A satellite receiver with a compass sits on a raised dish at the tail of our drone and needs a lid over it. Signals come from above, so the lid must let them through and must not disturb the compass. It sees rain, sun and the odd knock.

Zero is the top of the dish, an oval of 122 x 70 mm. The receiver stands in its middle, 60 x 34 mm and 11 mm high. A raised lip on the dish, 117.9 x 65.9 mm outside and 7 mm high, locates the lid. Four 2.2 mm tapping screws enter the lip 3.5 mm up; their axes cross the dish's oval, square to it, at 32.3 mm along and 29.7 mm across from centre. 150 a year.

Radio and compass rule out metal and carbon-filled plastic. Plain PA12 passes the signal, and 150 a year does not justify a mould, so the cap is printed in nylon powder, then filled and painted against weather.

It is an oval dome, 122 x 70 mm to match the dish and 24 mm high, with a 1.8 mm wall at the skirt and the crown. On the shoulders at the two long ends it thins to about 1.5 mm, which nylon powder still prints soundly. The first 7 mm of the side is straight. That gives the lip a parallel skirt to sit in, with 0.25 mm of play, and gives the screws a wall to pass through. Above that it curves over, so water runs off. The receiver's top corners keep about 6 mm of air.

Four 2.5 mm holes take the screws from the side. No hole faces the sky, and the lip rises 7 mm behind the joint.

CAD program (build123d, mm):

```python
"""Tail cap, drawn in its place on the drone: the middle of the dish's top is at X 257, Z 120."""

import math
from build123d import *

TAIL_X = 257
TAIL_A = 61
TAIL_B = 35
TAIL_Z = 120
TAIL_H = 24
TAIL_WALL = 1.8
TAIL_LIP_H = 7
TAIL_SCREW_ANGLE, TAIL_SCREW_H = 58, 3.5


def sin(angle):
    return math.sin(math.radians(angle))


def cos(angle):
    return math.cos(math.radians(angle))


def corners(x, y):
    return [(x, y), (-x, y), (-x, -y), (x, -y)]


def tail_screw_seats():
    x, y = TAIL_A * cos(TAIL_SCREW_ANGLE), TAIL_B * sin(TAIL_SCREW_ANGLE)
    return [Plane((TAIL_X + u, v, TAIL_Z + TAIL_SCREW_H), z_dir=(u / TAIL_A ** 2, v / TAIL_B ** 2, 0)) for u, v in corners(x, y)]


def dome(wall):
    a, b, top = TAIL_A - wall, TAIL_B - wall, TAIL_H - wall
    with BuildPart() as part:
        with BuildSketch(Plane.XZ):
            with BuildLine():
                Polyline((0, top), (0, -wall), (b, -wall), (b, TAIL_LIP_H))
                EllipticalCenterArc((0, TAIL_LIP_H), b, top - TAIL_LIP_H, start_angle=0, arc_size=90)
            make_face()
        revolve(axis=Axis.Z)
        scale(by=(a / b, 1, 1), about=(0, 0, 0))
    return part.part.moved(Pos(TAIL_X, 0, TAIL_Z))


with BuildPart() as part:
    add(dome(0))
    add(dome(TAIL_WALL), mode=Mode.SUBTRACT)
    with Locations(tail_screw_seats()):
        Cylinder(1.25, 6, mode=Mode.SUBTRACT)

result = part.part
```
